The rear belly cover of a cargo drone is a thin formed ASA tub that hangs under a flat floor plate, and it needs a stiff upper edge with screw points, which this part provides. Seen from above, with x counted aft from the aircraft's middle, the tub's edge is 2 mm thick and its outer face runs 142.5 mm from the centre line from x = 67 to 198 mm, then tapers to 106.7 mm at x = 402 mm, where the corners have a 32 mm radius; the front is open. Six M4 socket screws come from below at x = 90, 262 and 370 mm, 123, 116 and 82 mm either side of the centre line, leads and antennas fill the middle, 3.1 mm is free between tub and floor, and 120 are needed a year.

The tub's edge is too thin to screw through and would flutter, so it gets a flat frame bonded on top. At 120 a year a laser-cut sheet needs no tool, and ABS bonds to the ASA tub.

The frame is 3 mm thick and about 8 mm wide. Its outer edge follows the tub's outer face, so the joint is flush, and it is open at the front like the tub. The narrow band keeps the middle free for leads.

The screws stand further in than the band reaches. So each has a lug 13 mm wide with a round end, which gives the 7 mm screw head a full seat round its 4.5 mm hole. The lugs grow out of the same outline, so the whole piece is one cut with no bending or milling.

CAD program (CadQuery, mm):

```python
"""Rear pan rim. Here x points to the nose, so distances aft are negative; z = 0 is the face bonded to the tub."""

import math
import cadquery as cq

CLEAR = {2.5: 2.9, 3: 3.4, 4: 4.5, 5: 5.5, 6: 6.6}
MID_X, FRAME_Y, LOBE_X = 198, 143, 67
FLOOR_TAIL = (-402.5, 107, 32)  # corner and its radius
SEAM = 0.5
BLOCK_X = 90
BLOCK_Y = 123
TAIL_SCREWS = [(-262, 116), (-370, 82)]
RIM_W = 8
RIM_LUG = 13
PAN_RIM_T = 3


def both_sides(points):
    return [(x, side * y) for x, y in points for side in (1, -1)]


PAN_HOLES = both_sides(TAIL_SCREWS + [(-BLOCK_X, BLOCK_Y)])


def mirrored(half):
    return half + [(x, -y) for x, y in half[::-1]]


def rim(outer, inner, screws, hole, thickness):
    """A flat frame with a lug at each screw."""
    lugs = (
        cq.Workplane("XY")
        .pushPoints([(x, y + math.copysign(RIM_LUG * 2, y)) for x, y in screws])
        .slot2D(5 * RIM_LUG, RIM_LUG, 90)
        .extrude(thickness)
    )
    holes = cq.Workplane("XY").pushPoints(screws).circle(hole / 2).extrude(thickness)
    return outer.cut(inner.cut(lugs)).cut(holes)


def pan_plan(lean, thickness, start=0):
    x, half, radius = FLOOR_TAIL
    end = (x + lean, half - 0.7 * lean)
    return (
        cq.Workplane("XY")
        .polyline(mirrored([(-start, FRAME_Y - lean), (-MID_X, FRAME_Y - lean), end]))
        .close()
        .extrude(thickness)
        .edges("|Z")
        .edges("<X")
        .fillet(radius - lean / 2)
    )


def make_rear_pan_rim():
    outer = pan_plan(SEAM, PAN_RIM_T, LOBE_X)
    inner = pan_plan(SEAM + RIM_W, PAN_RIM_T)
    return rim(outer, inner, PAN_HOLES, CLEAR[4], PAN_RIM_T)


result = make_rear_pan_rim()
```
